Please design the upright for our welded cubicle frames. It stands at the front left and, turned half round, at the rear right. Measure x from the cubicle's outer side, y from the frame's face, z from the floor.

- Sills meet its ends at z 40 and 2,158.5. Side rails butt on it at y 50; a side sheet passes at x 40.
- M8 coupling bolts (z 500, 1,700) and M6 panel studs (z 200, 1,060, 2,000) pass its outer side at y 25 and are tightened from inside the cubicle.
- Rear panels need M5 threads at x 20, z 150, 350, 440, 670, 760, 1,100, 1,400 and 2,050.
- A floor anchor stands at x 50, y 40. A 26 mm socket must reach it, with free room up to z 130.

Twelve uprights share at most 1,200 kg, in a dry room. We need 1,200 of this one a year.

The post has little weight to carry but many things to hold, so access and hole positions shape it. It is laser-cut and folded from 2.28 mm mild steel, which needs no die of its own at 1,200 a year, and is coated with the welded frame.

The section is a lipped C, 40 x 50 mm, open toward the cubicle's middle so that bolts and nuts can be reached. The 12 mm lips stiffen the flanges' free edges. Holes of 9 mm every 20 mm in the web fall on all five bolt and stud heights and leave spare places.

The rear panels' M5 threads are cut straight into the flanges: 2.28 / 0.8 gives nearly three turns.

The anchor's axis is 10 mm from the lip, but the socket needs 13. One lip and 12 mm of its flange are therefore cut away over the lowest 90 mm. There about 250 mm² remain: 1,200 x 9.81 / 12 / 250 = 4 MPa.

The part in build123d (millimetres):

```python
"""Post. Lipped C section, open toward the cubicle's middle; at the foot its inner lip is notched for the anchor.
Here y runs from the post's middle, which lies 25 behind the frame's face; x and z are the brief's."""

import math
from build123d import *

HEIGHT = 2200
PANEL_T = 1.52
FRAME_T = 2.28
FRAME_THREAD = 5
POST_W, POST_D, POST_LIP = 40, 50, 12
GRID, GRID_HOLE = 20, 9  # modular holes
FRAME_TOP = HEIGHT - PANEL_T
SILL_H = 40
ANCHOR_NOTCH = (28, 130)
LOW_VENT_Z, HIGH_VENT_Z = 120, HEIGHT - 120
REAR_PANELS = {  # bottom and top, heights of the screws and of the vents
    "Rear panel": ((2, HEIGHT - 2), (150, 1100, 2050), (LOW_VENT_Z, HIGH_VENT_Z)),
    "Supply cover": ((2, 717), (150, 670), (LOW_VENT_Z,)),
    "Incomer rear panel": ((719, HEIGHT - 2), (760, 1400, 2050), (790, HIGH_VENT_Z)),
    "Cable cover": ((2, 395), (150, 350), (LOW_VENT_Z,)),
    "Feeder rear panel": ((397, HEIGHT - 2), (440, 1100, 2050), (HIGH_VENT_Z,)),
}
REAR_SCREW_ZS = sorted({z for _, heights, _ in REAR_PANELS.values() for z in heights})
ADD, CUT = Mode.ADD, Mode.SUBTRACT
WAYS = {"X": (1, 0, 0), "Y": (0, 1, 0), "Z": (0, 0, 1)}


def plane(axis, at):
    return {"X": Plane.YZ.offset(at), "Y": Plane.XZ.offset(-at), "Z": Plane.XY.offset(at)}[axis]


def prism(sketch, axis, start, end, mode=ADD, draft=0):
    """Extrudes a sketch along an axis; with draft it narrows toward the end."""
    way = Vector(WAYS[axis]) * math.copysign(1, end - start)
    faces = [face if face.normal_at().dot(way) > 0 else -face for face in (plane(axis, start) * sketch).faces()]
    extrude(faces, amount=abs(end - start), dir=way, taper=draft, mode=mode)


def pattern(sketch, points):
    return Sketch([Pos(*point) * sketch.face() for point in points])


def circles(d, points=((0, 0),)):
    with BuildSketch() as sketch:
        Circle(d / 2)
    return pattern(sketch, points)


def folded(points, t, radius=None):
    """The section of a folded sheet: one face follows the points, the metal lies to their left; the inside radius is one thickness unless given."""
    radius, corners = radius or t, [Vector(*p) for p in points]
    ways = [(b - a).normalized() for a, b in zip(corners, corners[1:])]
    lefts = [Vector(-way.Y, way.X) for way in ways]
    with BuildSketch() as sketch:
        with BuildLine():
            for side in (0, t):
                last = corners[0] + lefts[0] * side
                for corner, before, after, left, next_left in zip(corners[1:], ways, ways[1:], lefts, lefts[1:]):
                    turn = math.atan2(before.cross(after).Z, before.dot(after))
                    reach = radius + t if turn > 0 else -radius
                    centre = corner - before * (reach * math.tan(turn / 2)) + left * reach
                    arc = [centre - n * (reach - side) for n in (left, (left + next_left).normalized(), next_left)]
                    if (arc[0] - last).length > 1e-6:
                        Line(last, arc[0])
                    ThreePointArc(*arc)
                    last = arc[2]
                Line(last, corners[-1] + lefts[-1] * side)
            for k in (0, -1):
                Line(corners[k], corners[k] + lefts[k] * t)
        make_face()
    return sketch.sketch


def block(xs, ys, zs, mode=ADD):
    with Locations(tuple(sum(span) / 2 for span in (xs, ys, zs))):
        Box(*(abs(b - a) for a, b in (xs, ys, zs)), mode=mode)


def holes(d, points, axis, start, end):
    prism(circles(d, points), axis, start, end, CUT)


inward = 1

half, top = POST_D / 2, FRAME_TOP - SILL_H
with BuildPart() as post:
    prism(folded([(POST_W, half - POST_LIP), (POST_W, half), (0, half), (0, -half), (POST_W, -half), (POST_W, POST_LIP - half)], FRAME_T), "Z", SILL_H, top)
    block((ANCHOR_NOTCH[0], POST_W), (0, inward * half), (SILL_H, ANCHOR_NOTCH[1]), CUT)
    holes(GRID_HOLE, [(0, z) for z in range(SILL_H + GRID, int(top), GRID)], "X", 0, FRAME_T)
    holes(FRAME_THREAD, [(POST_W / 2, z) for z in REAR_SCREW_ZS], "Y", -half, half)

result = post.part
```
